A tilting camera head hangs between two cheeks on a turret's lid; this is the left one as seen from the front, 100 a year. Distances are in mm leftward from the turret's middle plane, rearward from its turning axis, and up from the lid. The tilt axis lies at −27 rearward and 23 up. The head's shaft has its shoulder 34.5 out and runs in a 15 × 28 × 7 ball bearing. A servo, 46.5 × 28.5 × 34 plus a 5 mm brake cap, hangs on the shaft with its output face 44 out and its longer end rearward; its 4.1 N m stall torque must be held without forcing it out of line. A driving camera in an M20 barrel, 12 long, looks forward at 70.5 out and 24 up, and an M8 vent is needed. Cables rise from the lid at (70.5, −44) and (61, 13), out and rearward, through bushes whose flanges, 10 across and 1 high, stand on it. The lid is flat to 86 out and from −62 to 75 rearward. IP65.

Bearing, servo and camera all need exact places, so the pod is milled from a block of 6061-T6, 49 mm wide, 88 long and 43 high. It is open toward the outside, where a cover closes it and the servo goes in.

The inner wall is 9.5 mm thick: 7 mm for the bearing and a 2.5 mm lip behind it. The servo room is 39.5 mm deep, for 39 mm of servo and brake. If the servo were screwed to a wall, it would fight the bearing over the shaft's line. So it only hangs on the shaft, and two rounded lands, 28.54 mm apart, hold its tail 29 mm from the axis. There they take 4.1/0.029 = 141 N and leave it free otherwise.

Behind the servo, 10 mm of room lets the wires rise. The camera's 20 mm hole stops 1.5 mm short of the room and has its own cable hole from below. A sloping facet takes off the upper inner front corner.

CAD program (CadQuery, mm):

```python
"""Camera pod.

x runs to the right as seen from the front, so this left pod lies at negative x; y runs rearward from the turret's turning axis, z up from its lid.
"""

import cadquery as cq

LEAD = 0.5  # lead-in chamfer
PLAY = 0.04  # of the servo's tail between its two lands, in all
SEAT = 0.02
TILT_BEARING = (15, 28, 7)  # 6902 with two rubber seals
POD_Z = 254
SERVO = (46.5, 28.5, 34)
SERVO_TAIL = 29
OPTIC_X = (34.5, 83.5)
OPTIC_Y = (-61, 27)
OPTIC_H = 43
FACET, FACET_Z, FACET_TOP_X = ((55, -61), (34.5, -44)), 28.5, 66
WINDOW_AT, WINDOW_D = (70.5, 24), 20
TILT_Y, TILT_Z, OPTIC_ROOM_X, OPTIC_ROOM_Y, BAY_Y = -27, 277, 44, (-39.5, 18.5), 13  # the wires rise in a bay behind the servo
OPTIC_BOLTS, OPTIC_WIRES = [(40.5, -41), (58, -50), (39.5, 22), (70, 23)], [(70.5, -44), (61, BAY_Y)]
COVER_BOLTS = [(y, z) for y in (-44, 23) for z in (4.5, 38.5)]
TOP_FITTING_AT = (75.5, BAY_Y)
SIDES = (-1, 1)


def level(z):
    return cq.Workplane("XY", origin=(0, 0, z))


def front(y):
    """A face that looks toward -y; its own x and y are x and z."""
    return cq.Workplane("XZ", origin=(0, y, 0))


def flank(x):
    """A face that looks toward +x; its own x and y are y and z."""
    return cq.Workplane("YZ", origin=(x, 0, 0))


TILT_AT = (TILT_Y, TILT_Z - POD_Z)


def facet_plane():
    """The sloping facet at the pod's upper inner corner."""
    crease, inner = cq.Vector(*FACET[0], FACET_Z), cq.Vector(*FACET[1], FACET_Z)
    normal = (cq.Vector(FACET_TOP_X, OPTIC_Y[0], OPTIC_H) - crease).cross(inner - crease)
    return cq.Plane(origin=crease, xDir=inner - crease, normal=normal)


def optic_room():
    """For a tilt servo and the wires behind it, seen from the side.

    The servo hangs on the tilt shaft, which centres it; two lands take the torque from its tail and leave it free otherwise.
    """
    land = 6
    lands = (
        flank(OPTIC_ROOM_X)
        .pushPoints([(TILT_Y + SERVO_TAIL, TILT_AT[1] + up * ((SERVO[1] + PLAY) / 2 + land)) for up in SIDES])
        .circle(land)
        .extrude(OPTIC_X[1])
    )
    return (
        flank(OPTIC_ROOM_X)
        .center(sum(OPTIC_ROOM_Y) / 2, TILT_AT[1])
        .rect(OPTIC_ROOM_Y[1] - OPTIC_ROOM_Y[0], SERVO[1] + 2.5)
        .extrude(OPTIC_X[1])
        .edges("|X")
        .fillet(6.5)
        .cut(lands)
        .edges("|X")
        .filter(lambda e: abs(e.Center().y - TILT_Y - SERVO_TAIL) < land)
        .fillet(6.5)
    )


def optic_pod(*top_holes):
    """The right-hand cheek of the tilt axis, open outward; z = 0 lies on the turret's lid. top_holes: place and thread of each fitting."""
    (x0, x1), (y0, y1) = OPTIC_X, OPTIC_Y
    pod = (
        level(0)
        .polyline([FACET[0], (x1, y0), (x1, y1), (x0, y1), FACET[1]])
        .close()
        .extrude(OPTIC_H)
        .cut(cq.Workplane(facet_plane()).rect(200, 200).extrude(100))
        .cut(optic_room())
        .cut(flank(x0).center(*TILT_AT).circle((TILT_BEARING[1] - SEAT) / 2).extrude(TILT_BEARING[2]))
        .faces("<X")
        .edges("%CIRCLE")
        .chamfer(LEAD)
        .cut(flank(OPTIC_ROOM_X).center(*TILT_AT).circle((TILT_BEARING[1] - 5) / 2).extrude(x0 - OPTIC_ROOM_X))
        .cut(flank(x1).pushPoints(COVER_BOLTS).circle(3 / 2).extrude(-7))
        .cut(front(y0).center(*WINDOW_AT).circle(WINDOW_D / 2).extrude(-20))
        .cut(level(0).pushPoints(OPTIC_BOLTS).circle(3 / 2).extrude(9))
        .cut(level(0).pushPoints(OPTIC_WIRES[:1]).circle(5 / 2).extrude(WINDOW_AT[1]))
        .cut(level(0).pushPoints(OPTIC_WIRES[1:]).circle(7 / 2).extrude(15))
        .cut(level(0).pushPoints(OPTIC_WIRES).circle(10.4 / 2).extrude(1.2))
    )
    for at, d in top_holes:
        pod = pod.cut(level(OPTIC_H).center(*at).circle(d / 2).extrude(-12))
    return pod


part = optic_pod((TOP_FITTING_AT, 8))

result = part.mirror("YZ")
```
